Glass held upright by suction must not slide on its support plate. This layer lies between the two, fixed to the plate. Datum: middle of the plate's lower edge; x across, y up, mm.
- Plate outline: corners (-112,0) R10, (112,0) R10, (112,72) R45, (38,155) R60, (-112,73) R55.
- Keep open: Ø48 cup recesses at (-80.5,52), (-2.5,29.5), (81,57.5); Ø11 screw holes at (-102,11), (-54,92), (35,127), (79,93), (102,11); Ø12 key holes at (±19.05,84), (±19.05,112), (0,67), (±48,67); Ø5.25 dowel holes at (-90,11), (22.5,127), (90,11).
- Cup lips stand 3.5 above the plate and must touch the glass first, by at least 1.5.
- 300 N presses the glass on; 103 N tries to slide it.
- No marks on glass. 10 to 40 °C.
- 50 a year.

Sliding is the issue: 103 N under 300 N of pressure needs a friction of at least 0.34. Rubber on clean, dry glass can be taken as 0.5, which holds 150 N; bare hard plastic is not a safe bet. I choose nitrile sheet, glued over the whole plate.

The cups fix the thickness. Their lips stand 3.5 mm above the plate, so 1.5 mm of rubber leaves them 2 mm proud. They seal first and then draw the glass down.

The outline and the openings repeat the plate's, so the sheet covers all the area there is, about 18,000 mm². The pressure is then 300 / 18,000 = 0.017 N/mm², too little to squash the sheet noticeably.

It is cut flat by laser from the drawing. Another window shape needs only another file, and no cutting die. The laser leaves soot on the cut edges, which would mark the glass, so each sheet is washed and dried before it is glued on. Friction and marking are to be tested on the customer's glass.

The model, in CadQuery:

```python
"""Plate facing. The cups draw the glass against this rubber, whose friction carries it."""

import cadquery as cq

SINK = {2: 4.2, 3: 6, 4: 8, 5: 9.5, 6: 11, 8: 13.6}  # counterbores
SLOT_PITCH = 38.1
SLOT_AT = SLOT_PITCH / 2
FOOT_TOP = 73
FOOT_T = 12
FACING_T = 1.5  # the glass lies on rubber of the plate's colour
NEST_CORNERS = [((-112, 0), 10), ((112, 0), 10), ((112, 72), 45), ((38, 155), 60), ((-112, 73), 55)]
CUPS = [(-80.5, 52), (-2.5, 29.5), (81, 57.5)]
RECESS_D = 48
NEST_SCREWS = [(-102, 11), (-54, 92), (35, 127), (79, 93), (102, 11)]
NEST_DOWELS = [(-90, 11), (22.5, 127), (90, 11)]
NEST_DOWEL_D = 5
NEST_DOWEL_PLAY = 0.25  # the dowel holes are this much wider than the dowels
SLOT_SCREWS = [(x, z) for z in (112, 84) for x in (-SLOT_AT, SLOT_AT)]
FOOT_SCREWS = [(x, FOOT_TOP - FOOT_T / 2) for x in (-48, 0, 48)]
ACCESS_D = 12


def nest_plate(thickness):
    plate = cq.Workplane("XY").polyline([point for point, _ in NEST_CORNERS]).close().extrude(thickness)
    for (x, y), radius in NEST_CORNERS:
        plate = plate.edges(cq.selectors.NearestToPointSelector((x, y, thickness / 2))).fillet(radius)
    return plate


FACING_HOLES = [(CUPS, RECESS_D), (NEST_SCREWS, SINK[6]), (SLOT_SCREWS + FOOT_SCREWS, ACCESS_D), (NEST_DOWELS, NEST_DOWEL_D + NEST_DOWEL_PLAY)]

facing = nest_plate(FACING_T)
for places, d in FACING_HOLES:
    facing = facing.cut(cq.Workplane("XY").pushPoints(places).circle(d / 2).extrude(FACING_T))

result = facing
```
